- Protects a small back-up battery board on the outside of a robot's connector plate. The user takes it off to change the cell, with the plate left in place.
- Datum: centre of the board, on the plate's outer face.
- Board: 100 × 38 × 1.6 mm, standing 6 mm off the plate, with a 14.5 mm AA cell in a holder on its outer side.
- Fixing: two M4 threads at 64 mm left and right, in 4 mm steel.
- Free room on the plate: 81 mm to each side, 27 mm up to the plate's edge, 35 mm down to the air fittings.
- Workshop dust, IP40; nothing leans on it.
- 500 a year.

A plain box, 140 × 48 × 32 mm, fits between plate edge and air fittings. It insulates, it's light and it repeats 500 times a year, so it is moulded in ABS with 3 mm walls and 1.5° of draft.

The depth follows the cell. The board's outer face is 7.6 mm off the plate and the cell adds 14.5, which makes 22.1 mm. Inside there are 29, so almost 7 mm remain for the holder and some air.

Both M4 screws stand in recesses at the ends, open outward, with 3 mm floors on the plate. A short M4 × 8 then does, as it fills all 4 mm of the plate's thread, and two screws are all the user has to undo. The recess walls still leave about 54 mm to each side of the centre, 4 mm more than the board. The inside corners under the flat roof are rounded at 2.5 mm.

The model, in build123d:

```python
"""Battery cover. Comes off for a change of the cell, while the connector box stays shut"""

import math
from dataclasses import dataclass, replace
from build123d import *

RIGHT, BACK, UP = Vector(1, 0, 0), Vector(0, 1, 0), Vector(0, 0, 1)
DRAFT = math.tan(math.radians(1.2))
PITCH = {3: 0.5, 4: 0.7, 5: 0.8, 6: 1, 8: 1.25, 10: 1.5, 12: 1.75, 36: 1.5}
FINE = 1  # pitch of fine threads; this cover has none
TAP_DRILL = {3: 2.5, 4: 3.3, 5: 4.2, 6: 5, 8: 6.8, 10: 8.5, 12: 10.2, 36: 34.5}
CLEARANCE = {3: 3.4, 4: 4.5, 5: 5.5, 6: 6.6, 8: 9, 10: 11, 12: 13.5}
HEAD = {3: 5.5, 4: 7, 5: 8.5, 6: 10, 8: 13, 10: 16, 12: 18}  # ISO 4762
DRILL_POINT = 140
BOX_Y = 246
PLATE = (186, 156, 4)
BOARD_Z = 136
BATTERY_COVER, BATTERY_SCREW_X = (140, 48, 32), 64
COVER_WALL = 3
COVER_ROUND, ROOF_ROUND, NARROW_ROUND = COVER_WALL / 2, 2.5, 1  # inside corners: between walls, under a flat roof, at screw seats and in acute corners


def seat(at, out, turn=0):
    """A mounting plane through a point, with z along out."""
    x = UP.cross(out) * math.copysign(1, out.X) if abs(out.X) > 1e-6 else RIGHT
    return Plane(at, x.rotate(Axis((0, 0, 0), out), turn), out)


def spots(plane, points):
    return tuple(plane.from_local_coords((*p, 0)) for p in points)


def corners(u, v):
    return [(u, v), (-u, v), (-u, -v), (u, -v)]


def outline(points, radius=0):
    """A closed polygon; a third number on a point is the radius of that corner."""
    with BuildSketch() as sketch:
        with BuildLine():
            Polyline([p[:2] for p in points], close=True)
        make_face()
        for p in points:
            if r := p[2] if len(p) > 2 else radius:
                fillet(sketch.vertices().sort_by_distance(p[:2])[0], r)
    return sketch.face()


def prism(face, plane, length, taper=0):
    with BuildPart() as part:
        placed = plane * face
        way = plane.z_dir * math.copysign(1, length)
        extrude(placed if placed.normal_at().dot(way) > 0 else -placed, abs(length), taper=taper)
    return part.solid()


def turned(profile, plane=Plane.XY):
    """A profile of (radius, height) revolved about the plane's z."""
    with BuildPart() as part:
        revolve(Plane(plane.origin, plane.x_dir, -plane.y_dir) * outline(profile), Axis(plane.origin, plane.z_dir))
    return part.solid()


def oblong(a, b, width):
    with BuildSketch() as sketch:
        SlotCenterPoint((Vector(a) + Vector(b)) / 2, b, width)
    return sketch.face()


@dataclass(frozen=True)
class Holes:
    """Like holes whose mouths look along out. kind: drill, ream, tap, or flat for a counterbore."""
    kind: str
    d: float
    depth: float
    points: tuple
    out: Vector
    through: bool = False
    fine: bool = False

    @property
    def pitch(self):
        return FINE if self.fine else PITCH.get(self.d, 0)

    @property
    def drill(self):
        return {"tap": self.d - FINE if self.fine else TAP_DRILL.get(self.d), "ream": round(self.d, 1) - (0.2 if self.d >= 4 else 0.1)}.get(self.kind, self.d)

    @property
    def drill_depth(self):
        spare = {"tap": math.ceil(2.5 * self.pitch), "ream": 1}.get(self.kind, 0)
        return self.depth if self.through else self.depth + spare

    def solids(self):
        profile = [(0, 0), (self.d / 2, 0), (self.d / 2, -self.depth)]
        if self.drill_depth > self.depth:
            profile += [(self.drill / 2, -self.depth), (self.drill / 2, -self.drill_depth)]
        point = 0 if self.through or self.kind == "flat" else self.drill / 2 / math.tan(math.radians(DRILL_POINT / 2))
        hole = turned([*profile, (0, -self.drill_depth - point)])
        return [seat(p, self.out) * hole for p in self.points]


@dataclass(frozen=True)
class Screws:
    """Like screws: points lie under the heads, and grip is the way from there to the tapped face."""
    d: float
    length: float
    grip: float
    points: tuple
    out: Vector
    standard: str = "ISO4762"

    def down(self, depth):
        return tuple(Vector(p) - self.out * depth for p in self.points)

    def shifted(self, by):
        return replace(self, points=tuple(Vector(p) + by for p in self.points))

    def clear(self):
        return Holes("drill", CLEARANCE[self.d], self.grip, self.down(0), self.out, through=True)

    def sunk(self, depth, d=None):
        return Holes("flat", d or HEAD[self.d] + 1, depth, self.down(-depth), self.out)

    def tapped(self, through=0):
        fine = self.standard == "DIN906"
        depth = through or self.length - self.grip + math.ceil(2 * (FINE if fine else PITCH[self.d]))
        return Holes("tap", self.d, depth, self.down(self.grip), self.out, bool(through), fine)


def cutters(*cuts):
    return [solid for cut in cuts for solid in cut.solids()]


BATTERY_SEAT = seat((0, BOX_Y + PLATE[2], BOARD_Z), BACK, 180)


def cover_screws(plane, points, d, length, grip=COVER_WALL, standard="ISO4762"):
    return Screws(d, length, grip, spots(plane.offset(grip), points), plane.z_dir, standard)


BATTERY_POINTS = [(BATTERY_SCREW_X, 0), (-BATTERY_SCREW_X, 0)]
BATTERY_SCREWS = cover_screws(BATTERY_SEAT, BATTERY_POINTS, 4, 8)


def notch(plane, at, toward, d, floor, height=150):
    """A recess for a screw in a cover's skirt, open toward the outside, with draft."""
    far = Vector(at) + Vector(toward).normalized() * 40
    with BuildPart() as part:
        add(prism(oblong(at, (far.X, far.Y), d + 2 * DRAFT * height), plane.offset(height), floor - height, math.degrees(math.atan(DRAFT))))
        fillet(part.faces().sort_by(Axis(plane.origin, plane.z_dir))[0].edges(), NARROW_ROUND)
    return part.solid()


def above_rim(edges):
    return [edge for edge in edges if edge.center().Z > 0.01]


def recessed(shape, wall, points, d, plane=Plane.XY, sideways=False, radius=COVER_ROUND):
    """A cover's solid at that depth under its surface, less the screw recesses; its hollow is rounded where they meet the walls."""
    floor = COVER_WALL - wall if wall < COVER_WALL else -2
    with BuildPart() as part:
        add(shape)
        add([notch(plane, p, (p[0], 0) if sideways else p, HEAD[d] + 5 + 2 * wall, floor) for p in points], mode=Mode.SUBTRACT)
        if wall == COVER_WALL:
            fillet(above_rim(part.edges(Select.NEW)), radius)
    return part.solid()


def battery_cover_form(wall=0):
    length, width, height = BATTERY_COVER
    with BuildPart() as part:
        add(prism(outline(corners(length / 2 - wall, width / 2 - wall), 6 - wall), Plane.XY, height - wall, 1.5))
        if wall == COVER_WALL:
            fillet(part.faces().sort_by(Axis.Z)[-1].edges(), ROOF_ROUND)
    return recessed(part.solid(), wall, BATTERY_POINTS, BATTERY_SCREWS.d)


def cover_holes(points, d, plane=Plane.XY):
    return Holes("drill", CLEARANCE[d], COVER_WALL, spots(plane.offset(COVER_WALL), points), plane.z_dir, through=True)


form = battery_cover_form
holes = cover_holes(BATTERY_POINTS, BATTERY_SCREWS.d)

with BuildPart() as part:
    add(form())
    add(form(COVER_WALL), mode=Mode.SUBTRACT)
    add(cutters(holes), mode=Mode.SUBTRACT)

result = part.part
```
